Screwed clockwise into a wine cork 38 to 49 mm long, this part must then pull it with up to 450 N. Its inner end fits a socket of Ø2.65 on the pull axis, open at x = 10.5 and 5 mm deep, measured from the pivot pin of the shank that holds it. When folded it lies under a cover 8.6 mm wide inside, and it may reach x = 70. It should enter easily, leave the cork whole and stand wine and rinsing under food-contact rules; 300,000 a year.

An open helix grips the cork without boring out its middle. I coil 2.6 mm C45 wire right-handed on a mean radius of 2.8 mm, which gives about 8 mm across and a 3 mm open core. Pitch is 9 mm over 4.7 turns, so 42 mm of helix reaches x = 63.5.

The pull acts 2.8 mm off the wire's centre: 450 × 2.8 / 1.73 = 730 MPa taken as pure bending, plus 85 MPa direct. That needs 45 to 50 HRC. The wire is therefore bent soft, copper-brazed into the socket, and only then hardened, since brazing heat would undo it. Nickel and a black non-stick food-safe coat follow.

Three bends of 2.6 mm radius lead the wire from the axis out to the helix, so that the pull stays on the axis. Over the last 300° the wire thins to a 0.2 mm point, and a flute 0.25 mm deep along the outside eases it into the cork.

The part in CadQuery (millimetres):

```python
"""Worm."""

from math import cos, pi, radians, sin
import cadquery as cq

SHANK_END = 10.5
SOCKET_L = 5
WIRE_D, COIL_R, PITCH = 2.6, 2.8, 9
COIL_X, COIL_PHASE, TIP_PHASE = 21.2, 310, 2000  # where the helix starts, along and round its axis, and where it ends
TAPER, TIP_D = 300, 0.2  # over its last degrees the wire thins to a needle point
FLUTE_R, FLUTE_DEPTH = 0.8, 0.25  # a flute along the outside eases the wire into the cork
CRANK_X, CRANK_R = 12.2, 2.6  # three bends lead the wire from the axis out to the helix
CRANK_KNEE, CRANK_LEG = cq.Vector(17, 2.5 * cos(radians(220)), 2.5 * sin(radians(220))), 2.2


def across_wire(phase):
    """The plane square to the worm's wire at this angle round its axis, with X outward."""
    c, s = cos(radians(phase)), sin(radians(phase))
    centre = (COIL_X + PITCH * (phase - COIL_PHASE) / 360, COIL_R * c, COIL_R * s)
    return cq.Plane(origin=centre, xDir=(0, c, s), normal=(PITCH / (2 * pi), -COIL_R * s, COIL_R * c))


def wire_radius(phase):
    """Half the wire's thickness at this angle round the worm's axis."""
    return (WIRE_D - (WIRE_D - TIP_D) * max(1 - (TIP_PHASE - phase) / TAPER, 0) ** 3) / 2


meet, step = across_wire(COIL_PHASE), 13  # degrees between the sections of the helix
crank = cq.Wire.makePolygon(
    [
        meet.origin,
        meet.toWorldCoords((0, 0, -CRANK_LEG)),
        CRANK_KNEE,
        cq.Vector(CRANK_X, 0, 0),
        cq.Vector(SHANK_END - SOCKET_L, 0, 0),
    ]
).fillet(CRANK_R)
worm = cq.Workplane(meet).circle(WIRE_D / 2).sweep(crank)

for start in range(COIL_PHASE, TIP_PHASE, 10 * step):
    phases = [start + k * step for k in range(11)]
    sections = []
    for phase in phases:
        section = cq.Sketch().circle(wire_radius(phase))
        if wire_radius(phases[-1]) > WIRE_D / 2 - FLUTE_DEPTH:  # the flute runs out in the point
            section = section.push([(WIRE_D / 2 + FLUTE_R - FLUTE_DEPTH, 0)]).circle(FLUTE_R, mode="s").reset()
        sections.append(section.moved(across_wire(phase).location))
    worm = worm.union(cq.Workplane().placeSketch(*sections).loft())

result = worm
```
